Inside the hollow boom of a lifting arm, two lever plates bring in the lift cylinder's force. Their front ends need a cross member that passes it on to the boom's sides.

Datum: the shoulder axis in the boom's mid-plane; x along the boom, y up, z across.

- Lever plates: 10 mm thick, at z = ±18 to ±28. They end at x = 420, from y = -30 to 54, and push up or down there with 21 kN together.
- Boom sides: inner faces at z = ±101, lower edges at y = -124.
- Boom top: underside at y = 54.
- A removable cover closes the bottom. Its flanges stand 24 mm up inside the boom's sides.
- A bundle of six hoses and one of cables, each up to 20 mm thick, pass at z = ±70, y about -30. Hose ends have 14 mm nuts.

Twelve a year.

The part is a shear web: 21 kN comes in near the middle and leaves at both sides. A flat laser-cut plate of S355, 5 mm thick, is enough, welded to levers, sides and top.

It fills the boom's width of 202 mm and stands 148 mm high. It stops 30 mm above the boom's lower edges, so the cover's flanges go in with 6 mm to spare.

Hoses and cables each get an upright slot, 79 × 44 mm. That is wide enough to draw the hose ends through one after another, and the bundles can hang a little lower or higher. Above and below each slot 69 mm of plate remain in all, so the mean shear there is 10.5 kN / (69 × 5 mm) = 30 MPa. The round slot ends avoid sharp corners in the loaded web.

The part in build123d (millimetres):

```python
"""Boom diaphragm."""

import math
from build123d import *

BOTH = (1, -1)


def polar(radius, angle, about=(0, 0)):
    return about[0] + radius * math.cos(math.radians(angle)), about[1] + radius * math.sin(math.radians(angle))


BOOM_L = 1460
BOOM_HALF = 105
CHEEK_T = 4
BOOM_T = 3
BOOM_IN = BOOM_HALF - CHEEK_T
BOOM_TOP = [(0, 41), (860, 74), (BOOM_L, 36)]
BOOM_BELLY = [(225, -134), (890, -101), (1222, -119)]
DIAPHRAGM_AT = 420
WEB_T = 5


def along(line, x, below=0):
    """The point at x on a broken line, or so far below it."""
    (x0, y0), (x1, y1) = line[:2] if x <= line[1][0] else line[1:]
    return x, y0 + (y1 - y0) * (x - x0) / (x1 - x0) - below


CUT = Mode.SUBTRACT


def face_through(corners):
    """A face from corners, each one point or the three points of an arc."""
    edges = []
    for here, after in zip(corners, corners[1:] + corners[:1]):
        if len(here) == 3:
            edges.append(Edge.make_three_point_arc(*here))
        if (after[0] - here[-1]).length > 1e-6:
            edges.append(Edge.make_line(here[-1], after[0]))
    return Face(Wire(edges))


def outline(*points):
    """A sketch through (x, y) or (x, y, corner radius)."""
    at, corners = [Vector(*p[:2]) for p in points], []
    for k, p in enumerate(points):
        a, b = (at[k - 1] - at[k]).normalized(), (at[(k + 1) % len(at)] - at[k]).normalized()
        half, r = math.acos(max(-1, a.dot(b))) / 2, p[2] if len(p) > 2 else 0
        corners.append([at[k] + a * r / math.tan(half), at[k] + (a + b).normalized() * (r / math.sin(half) - r), at[k] + b * r / math.tan(half)] if r else [at[k]])
    return face_through(corners)


def oblong(x0, x1, y0, y1, r=0):
    return outline((x0, y0, r), (x1, y0, r), (x1, y1, r), (x0, y1, r))


def wrapped(*points):
    """A sketch drawn taut, counterclockwise, round points (x, y) and circles (x, y, radius); a negative radius is hollow."""
    rounds = [(*p, 0)[:3] for p in points]
    sides = [math.degrees(math.atan2(b[1] - a[1], b[0] - a[0]) - math.acos((a[2] - b[2]) / math.dist(a[:2], b[:2]))) for a, b in zip(rounds, rounds[1:] + rounds[:1])]
    turns = [(a, a + (b - a) % math.copysign(360, r) / 2, b) for a, b, (_, _, r) in zip(sides[-1:] + sides, sides, rounds)]
    return face_through([[Vector(*polar(r, a, (x, y))) for a in turn[:3 if r else 1]] for (x, y, r), turn in zip(rounds, turns)])


def slot(a, b, width):
    return wrapped((*a, width / 2), (*b, width / 2))


def plate(sketch, start, thick, plane=Plane.XY, mode=Mode.ADD):
    extrude(plane.offset(start) * sketch, amount=thick, dir=plane.z_dir, mode=mode)


def pierce(*sketches, plane=Plane.XY):
    """Cuts right through."""
    extrude([plane.offset(-2000) * s for s in sketches], amount=4000, dir=plane.z_dir, mode=CUT)


def block(x0, x1, y0, y1, z0, z1, r=0, mode=Mode.ADD):
    plate(oblong(x0, x1, y0, y1, r), z0, z1 - z0, mode=mode)


with BuildPart() as part:
    block(DIAPHRAGM_AT, DIAPHRAGM_AT + WEB_T, along(BOOM_BELLY, DIAPHRAGM_AT, -30)[1], along(BOOM_TOP, DIAPHRAGM_AT, BOOM_T + 0.01)[1], -BOOM_IN, BOOM_IN)
    pierce(*[slot((-45, s * 68), (-10, s * 68), 44) for s in BOTH], plane=Plane.YZ)

result = part.part
```
